The driven wheels of a 365 g toy robot are hard plastic and need a grip on tables and smooth floors.

- Rim: 19 mm across and 3.4 mm wide, with a bead in its middle 1.2 mm wide and 0.8 mm high.
- The axle must stand 12 mm above the floor.
- Inside the boot there is room up to 13 mm from the axis, but only 12.7 mm in front, where the gearcase holds the motor, and 0.9 mm beside the rim on the outer side.
- Each wheel carries about 0.8 N in play, and 23 N when a child leans on the robot.
- It drives both ways, with frequent reversals, and also scrubs sideways when the robot turns on the spot.
- If the robot is held, the tyre should slip on the floor, not on the rim.
- It is fitted by hand, without glue, 800,000 times a year.

Grip calls for a soft material and the yearly number for a quick one. TPE gives both: it is injection moulded like the hard plastics and needs no curing.

The tyre holds by its own stretch. Its bore is 18.5 mm on a 19 mm rim, a stretch of 2.7 %, and a hand can still pull it over the bead. A groove 1.2 mm wide and 0.8 deep takes the bead, so side scrub in a turn can't walk the tyre off. The groove is shallow enough for the soft moulding to be stripped off its core.

The outside is 24 mm as moulded and about 24.4 mm once stretched on the rim. That sets the axle 12.2 mm up, 0.2 more than asked, and tilts the boot by a quarter of a degree over the 46 mm to its front roller. To bring the axle down to 12 mm, the tyre must be moulded 23.6 mm across, with WHEEL_R at 11.8 in the program below. As drawn, it leaves about 0.8 mm to the boot and 0.5 mm to the gearcase. The section is 2.75 mm thick, and 1.95 over the groove. It is as wide as the rim, 3.4 mm, so nothing overhangs toward the boot. Shoulders rounded with 1 mm let it slide sideways when the robot turns.

The part in build123d (millimetres):

```python
"""Tyre."""

import math
from build123d import *

TYRE_STRETCH = 0.5
WHEEL_R = 12
RIM_R = 9.5
WHEEL_W = 3.9
WHEEL_HUB = 0.5
TREAD_AT, BEAD_W, BEAD_H = (WHEEL_HUB + WHEEL_W) / 2, 1.2, 0.8  # a bead round the rim keeps the tyre from walking off


def outline(points, radius=0):
    """A face from corners (x, y) or (x, y, radius), its corners rounded."""
    corners, edges, runs = [Vector(p[0], p[1]) for p in points], [], []
    for k, (point, corner) in enumerate(zip(points, corners)):
        back, on = corners[k - 1] - corner, corners[(k + 1) % len(corners)] - corner
        half, r = math.radians(back.get_angle(on)) / 2, point[2] if len(point) > 2 else radius
        if not r or half > 1.55:
            runs.append((corner, corner))
            continue
        reach = min(r / math.tan(half), 0.48 * back.length, 0.48 * on.length)
        r, back, on = reach * math.tan(half), back.normalized(), on.normalized()
        runs.append((corner + back * reach, corner + on * reach))
        edges.append(Edge.make_three_point_arc(runs[-1][0], corner + (back + on).normalized() * (r / math.sin(half) - r), runs[-1][1]))
    edges += [Edge.make_line(runs[k - 1][1], runs[k][0]) for k in range(len(runs))]
    return Face(Wire(edges))


def bead(radius):
    """Corners (radius, height) of the bead on a rim, or of its groove in a tyre."""
    return [(radius + out, TREAD_AT + s * BEAD_W / 2) for out, s in ((0, -1), (BEAD_H, -1), (BEAD_H, 1), (0, 1))]


with BuildPart() as tyre:
    with BuildSketch(Plane.XZ):
        bore = RIM_R - TYRE_STRETCH / 2
        add(outline(((bore, WHEEL_HUB), (WHEEL_R, WHEEL_HUB, 1), (WHEEL_R, WHEEL_W, 1), (bore, WHEEL_W), *bead(bore)[::-1])))
    revolve(axis=Axis.Z)

result = tyre.part
```
